8,000 a year of these: an insulating block that holds three upright copper bars apart in a closed duct.

Use x from the middle bar and y back from the steel wall it stands against. The bars are 60 x 6, at x = -45, 0 and 45, from y = 16.5 to 76.5. A sheet cover fits round the block, 132 wide inside, with its back at y = 92.5. From the wall side come two 4.2 thread-forming screws at x = ±22.5, 13.5 deep. The cover's own 4.2 screws enter from behind at the same x, up to 11.5 deep.

In a short circuit each bar is thrown sideways with 3.1 kN. The bars run warm, and air has to rise past the block. The bars are threaded through from the end.

It must insulate, stay stiff when warm and take 3.1 kN from each bar. Glass polyester moulding compound does all three, and 8,000 a year pays for a press tool.

The block is 131.6 x 92.5 and 14 thick, so it fills the cover with 0.2 a side. The three bar slots are 6.5 x 60.5 at both faces and taper to about 6.26 at mid-thickness. The bar finds its way in and then has little room to rattle.

Two windows of 18 x 40 between the bars let air rise. They leave walls of 10.25 beside the slots. Over the window's 40 length such a wall takes 2.1 kN, which bends it with about 2.1 kN x 40 / 12 / 245 mm³ = 29 MPa, modest for this material.

The screw pilots are 3.3, 19 deep at the wall and 14 at the cover. They lie across the pressing direction, so they are drilled afterwards.

CAD program (CadQuery, mm):

```python
"""Bar support. x = 0 is the middle bar and z = 0 the middle of the thickness; the steel wall's face, the brief's y = 0, lies at y = 431.5."""

import cadquery as cq

SHEET = 1.5
PILOT = 3.3
BACK_Y = 430
POLE = 45
POLES = (-POLE, 0, POLE)
BAR_T = 6
BAR_W = 60
BAR_Y = 448
DUCT_W, DUCT_Y, SUPPORT_T = 132, 524, 14
SUPPORT_PILOTS = ((BACK_Y + SHEET, 19), (DUCT_Y, 14))  # y of the mouth, depth
SUPPORT_VENT = (18, 40)
SHUTTER_SCREWS = ((-22.5, 62.6), (22.5, 62.6))


def rounded(w, h, r):
    return cq.Sketch().rect(w, h).vertices().fillet(r)


def pressed_carrier():
    """Two halves, each with its draft, meet at z = 0."""
    front = BACK_Y + SHEET
    half = (
        cq.Workplane("XY", origin=(0, (front + DUCT_Y) / 2, 0))
        .placeSketch(rounded(DUCT_W - 0.4, DUCT_Y - front, 4))
        .extrude(SUPPORT_T / 2, taper=0.5)
    )

    # the openings narrow from the outer face to the middle
    outside = cq.Workplane("XY", origin=(0, BAR_Y + BAR_W / 2, SUPPORT_T / 2)).workplane(invert=True)
    slots = (
        outside.pushPoints([(x, 0) for x in POLES])
        .rect(BAR_T + 0.5, BAR_W + 0.5)
        .extrude(SUPPORT_T / 2, taper=1)
    )
    vent = rounded(*SUPPORT_VENT, 5)
    vents = outside.placeSketch(
        *[vent.moved(cq.Location(cq.Vector(x, 0, 0))) for x in (-POLE / 2, POLE / 2)]
    ).extrude(SUPPORT_T / 2, taper=1)  # the air rises between the bars

    return half.cut(slots).cut(vents).mirror("XY", union=True)


carrier = pressed_carrier()
for y, depth in SUPPORT_PILOTS:
    pilots = (
        cq.Workplane("XZ", origin=(0, y, 0))
        .pushPoints([(x, 0) for x, _ in SHUTTER_SCREWS])
        .circle(PILOT / 2)
        .extrude(depth, both=True)
    )
    carrier = carrier.cut(pilots)

result = carrier
```
